- Holds a sonar transducer facing straight ahead on a robot, with its circuit board close behind.
- Datum: the steering axis, at the top face of the 3 mm arm the part stands on.
- Fixing points in the arm: M3 at 16 mm to each side, 16.3 mm ahead. One screw comes up from below and also holds a switch.
- Bearing housing on the axis: flange 33 mm across, 3 mm high.
- Stepper motor: from 25 mm up, its front 9 mm ahead of the axis.
- Deck overhead: underside 70 mm up, front edge 25.4 mm ahead. It must not shade the sonar.
- The deck stands on the frame, but the arm is sprung: it swings 2 degrees up and down from rest, about a pivot 111 mm behind the axis and 17 mm below the arm's top face.
- Transducer: 31 mm round base, glued on, with one thin lead to the board.
- Board: 45 x 57 mm, with parts up to 9 mm high on its back and two M3 holes 37 mm apart across and 39.5 mm apart in height.
- 100 a year, indoors.

The sonar has to look past the deck's edge while its board clears the motor. I put the plate's face 27.9 mm ahead of the axis, 2.5 mm in front of the deck. Behind it, 1.5 mm of plate, a 3 mm gap, the board and its tallest part end 12.8 mm ahead of the axis, nearly 4 mm clear of the motor.

One bend in 1.5 mm steel sheet gives an upright 46 mm wide and 63.5 mm high, 6.5 mm below the deck at rest, on a 17.5 mm foot. At the top of the arm's swing the upright rises 4.8 mm and its top tips back under the deck's edge, with 1.7 mm left between them, so it can't be made much higher. The foot would run into the bearing housing, so an arc of 17 mm radius is cut from it.

The foot takes a clinch nut on one side, for the screw that comes from below, and a flush clinch stud on the other. The stud leaves room for a socket on the board's nut above it. The foot's holes keep at least 5.5 mm from the bend and are cut in the flat. The board's lower hole is only 1.3 mm from the bend and is drilled after it. A 6 mm hole with a grommet passes the transducer's lead.

CAD program (CadQuery, mm):

```python
"""Sonar plate. The origin lies on its front face, 27.9 mm ahead of the steering axis, level with the arm's top face; Y points back."""

import math
import cadquery as cq

INCH = 25.4
THIN = 1.5
CLEAR = {3: 3.4, 4: 4.5, 5: 5.5, 6: 6.6, 8: 9}  # ISO 273 clearance holes
CLINCH = {3: (4.2, 6.3, 1.5), 4: (5.4, 7.9, 2)}  # self-clinching nuts: hole, body and its height
PIN_D = 3
EDGE_R = 2
KING_Y = -4 * INCH
STEER_STOP = 92
SMALL_HOLE = 3.2
HOME_PIN_R = 18
HOUSING_FLANGE_D = 33
V3_HOLES = [(-11.1, -5.15), (11.1, 5.15)]
V3_PLUNGER = -9.1
V3_FREE = 10.75
HOME_PRESS = 1.7  # at the stop: the switch trips at 1.2 and bottoms at 2.2
STOP_Y = HOME_PIN_R * math.cos(math.radians(STEER_STOP)) - PIN_D / 2
HOME_AT = (HOME_PIN_R - V3_PLUNGER, KING_Y + STOP_Y - V3_FREE + HOME_PRESS)
SONAR_W, SONAR_H, SONAR_FOOT, SONAR_BEND, SONAR_Y = 46, 2.5 * INCH, 17.5, 2.5, -129.5
SONAR_GROMMET = 6
SONAR_GROMMET_AT = (9, 12)
SONAR_SCREWS, SONAR_HOLES = [(-18.5, 7), (18.5, 46.5)], [(0, 57.5), (18.5, 60), (-18.5, 17.5)]
STUD_D = 3
FOOT_SCREW_X, FOOT_SCREW_Y = HOME_AT[0] + V3_HOLES[0][0], HOME_AT[1] + V3_HOLES[0][1]


def mirrored(half):
    """A whole outline from its right half."""
    return half + [(-x, y) for x, y in reversed(half)]


FOOT_NUT_AT, FOOT_STUD_AT = mirrored([(FOOT_SCREW_X, FOOT_SCREW_Y - SONAR_Y)])  # the flush stud leaves room for a socket on the ranging nut

plate = (
    cq.Workplane("YZ")
    .polyline([(0, SONAR_H), (0, 0), (SONAR_FOOT, 0), (SONAR_FOOT, THIN), (THIN, THIN), (THIN, SONAR_H)])
    .close()
    .extrude(SONAR_W / 2, both=True)
)
plate = plate.edges("|X").edges(cq.NearestToPointSelector((0, THIN, THIN))).fillet(SONAR_BEND)
plate = plate.edges("|X").edges(cq.NearestToPointSelector((0, 0, 0))).fillet(SONAR_BEND + THIN)
plate = plate.edges("|Y").edges(">Z").fillet(EDGE_R / 2)

foot = cq.Workplane("XY")
plate = plate.cut(
    foot.center(0, KING_Y - SONAR_Y).circle(HOUSING_FLANGE_D / 2 + 0.5).extrude(THIN)  # clears the bearing housing
)
for d, place in ((CLINCH[3][0], FOOT_NUT_AT), (STUD_D, FOOT_STUD_AT)):
    plate = plate.cut(cq.Workplane("XY").pushPoints([place]).circle(d / 2).extrude(THIN))

for d, places in ((CLEAR[3], SONAR_SCREWS), (SMALL_HOLE, SONAR_HOLES), (SONAR_GROMMET, [SONAR_GROMMET_AT])):
    plate = plate.cut(cq.Workplane("XZ").pushPoints(places).circle(d / 2).extrude(-THIN))

result = plate
```
